The fixed half of a ball guide is yours. Its carriage straddles it and travels 150 mm without play. Measure x from the guide's centre, y from the rail's rear end and z from its seat on the body.

Two rows of 4 mm balls run at x±13, z4.5, at 6 mm pitch in a cage whose bridges pass over the rail at z7.75. The carriage's legs start at x±14. Balls roll on and off both ends. A hard stop may load one ball with 220 N.

The body offers a flat seat from x-6.3 to x12 with a 0.8 mm shoulder on the +x side at x12, and M4 threads at x3, y13/45/65/85/103. Beyond x-6.3 lies an open gully, and over the first 6 mm of y the seat is cut back to as far as x8. M5 machine bolts, heads 8.5 mm, must drop through at x0, y35/55/75. A 3 × 6 spring pin at x0, y95 has to stand 1.2 mm proud to stop the cage. Length is free up to 111 mm. We need 600 a year.

Small balls at point contact would dent soft steel, so the rail is 16MnCr5: milled, case-hardened to about 60 HRC, then ground on its base, its locating side and both tracks.

It is 24 mm wide, 7.5 mm high and 110 mm long. Its -x side overhangs the seat by 5.7 mm. A ball's 220 N, 5.3 mm out from the seat's edge, bends even a 5 mm length of rail with only 220 × 5.3 / (5 × 7.5² / 6) = 25 MPa. Over the first 6 mm of y, where the seat is cut back to as far as x8, the lever is at most 19.6 mm: even if those 6 mm of rail stood alone, they would see 220 × 19.6 / (6 × 7.5² / 6) = 77 MPa, still little for this steel. The top stays 0.25 mm below the cage's bridges. Each track is a pointed arch of 2.12 mm radius that touches the ball at 45 degrees above and below, so the two rows together take load up, down and sideways. A 1 mm slot at the root gives the grinding wheel run-out.

Over the last 3 mm at each end the tracks deepen by up to 0.4 mm, so an arriving ball takes up its load gradually.

The M4 heads are sunk 4.3 mm, out of the cage's way, with 3.2 mm of steel below them. The machine bolts pass through 10 mm holes. The pin's hole is 4.8 mm deep, which sets its height.

CAD program (CadQuery, mm):

```python
"""Rail. x and y are the brief's; z counts from the body's mounting face, 32.5 below the rail's seat."""

from itertools import product as every
from math import cos, radians, sin
import cadquery as cq

CLEARANCE = {4: 4.5, 5: 5.5, 6: 6.6}
COUNTERBORE = {4: (7.5, 4.3), 5: (9, 5.3)}
LEAD = 0.3
GRID = 20
MOUNT_SEAT_D = 10
CARRIAGE_Y = 52.5
CARRIAGE_L = 274
BALL_D = 4
BALL_Z = 37
RAIL_HALF, TRACK_GAP = 12, 2
BALL_X = RAIL_HALF + TRACK_GAP / 2
ARCH_R, CONTACT_ANGLE = 0.53 * BALL_D, 45  # the tracks are pointed arches
PRELOAD = 0.001  # the balls are picked from graded lots to be this much over the tracks; they skid when the cage meets its pin
ARCH_OFFSET = ARCH_R - (BALL_D - PRELOAD) / 2  # from a ball's centre to that of a flank
RELIEF_W, RELIEF_REACH = 1, 2.5  # run-out for the grinding wheel at each track's root, from the balls' centres
FIRST_HOLE = CARRIAGE_L - 5.5
TOOL_HOLES = [FIRST_HOLE - GRID * k for k in (0, 1, 5, 6)]  # in the carriage; the cage's pin goes in through the second
ACCESS_HOLES = [FIRST_HOLE - GRID * k for k in (2, 3, 4, 7, 8, 9)]
MOUNT_Y = sorted(CARRIAGE_Y + y for y in ACCESS_HOLES)  # M5 through-bolts, each under its access hole with the slide retracted
RAIL_Y, RAIL_L, RAIL_Z, RAIL_H = 206, 110, 32.5, 7.5  # RAIL_Y counts from the slide's rear face; at the hard stop the plate on the carriage's rear end is 1 short of the rail
RAIL_TOP = RAIL_Z + RAIL_H
RAIL_SCREWS = [(3, y) for y in (13, 45, 65, 85, 103)]
RAIL_BOLT_HOLES = [y - RAIL_Y for y in MOUNT_Y if y > RAIL_Y]
RUN_IN_L, RUN_IN = 3, 0.4  # the tracks deepen at the rail's ends, where the balls enter
CAGE_PIN_Y, CAGE_PIN_D, CAGE_PIN_L, CAGE_PIN_OUT = CARRIAGE_Y + TOOL_HOLES[1], 3, 6, 1.2  # stands in the rail and stops the cage both ways


def flank_centres(side, opens):
    """(x, z) centres of the upper and the lower flank of a track that opens toward the middle (-1) or away from it (1)."""
    return [(side * (BALL_X + opens * ARCH_OFFSET * cos(radians(CONTACT_ANGLE))), BALL_Z + way * ARCH_OFFSET * sin(radians(CONTACT_ANGLE))) for way in (-1, 1)]


def track(side, opens):
    first, second = [
        cq.Workplane("XZ").moveTo(*centre).circle(ARCH_R).extrude(-RAIL_L)
        for centre in flank_centres(side, opens)
    ]
    relief = (
        cq.Workplane("XZ")
        .moveTo(side * (BALL_X - opens * RELIEF_REACH / 2), BALL_Z)
        .rect(RELIEF_REACH, RELIEF_W)
        .extrude(-RAIL_L)
    )
    return first.intersect(second).union(relief)


def run_in(side, end, way):
    circle = cq.Wire.makeCircle(
        BALL_D / 2 - 0.02,
        cq.Vector(side * (BALL_X - RUN_IN), end, BALL_Z),
        cq.Vector(0, 1, 0),
    )
    slope = cq.Vector(side * RUN_IN, way * RUN_IN_L, 0)
    return cq.Solid.extrudeLinear(cq.Face.makeFromWires(circle), slope * 2)


rail = cq.Workplane("XY", origin=(0, 0, RAIL_Z)).box(
    2 * RAIL_HALF, RAIL_L, RAIL_H, centered=(True, False, False)
)
for side in (-1, 1):
    rail = rail.cut(track(side, 1))
for side, (end, way) in every((-1, 1), ((0, 1), (RAIL_L, -1))):
    rail = rail.cut(cq.Workplane(obj=run_in(side, end, way)))

rail = (
    rail.faces(">Z")
    .workplane(origin=(0, 0, RAIL_TOP))
    .pushPoints(RAIL_SCREWS)
    .cboreHole(CLEARANCE[4], *COUNTERBORE[4])
    .pushPoints([(0, y) for y in RAIL_BOLT_HOLES])
    .hole(MOUNT_SEAT_D)
    .pushPoints([(0, CAGE_PIN_Y - RAIL_Y)])
    .cskHole(CAGE_PIN_D, CAGE_PIN_D + 2 * LEAD, 90, CAGE_PIN_L - CAGE_PIN_OUT)
)

result = rail
```
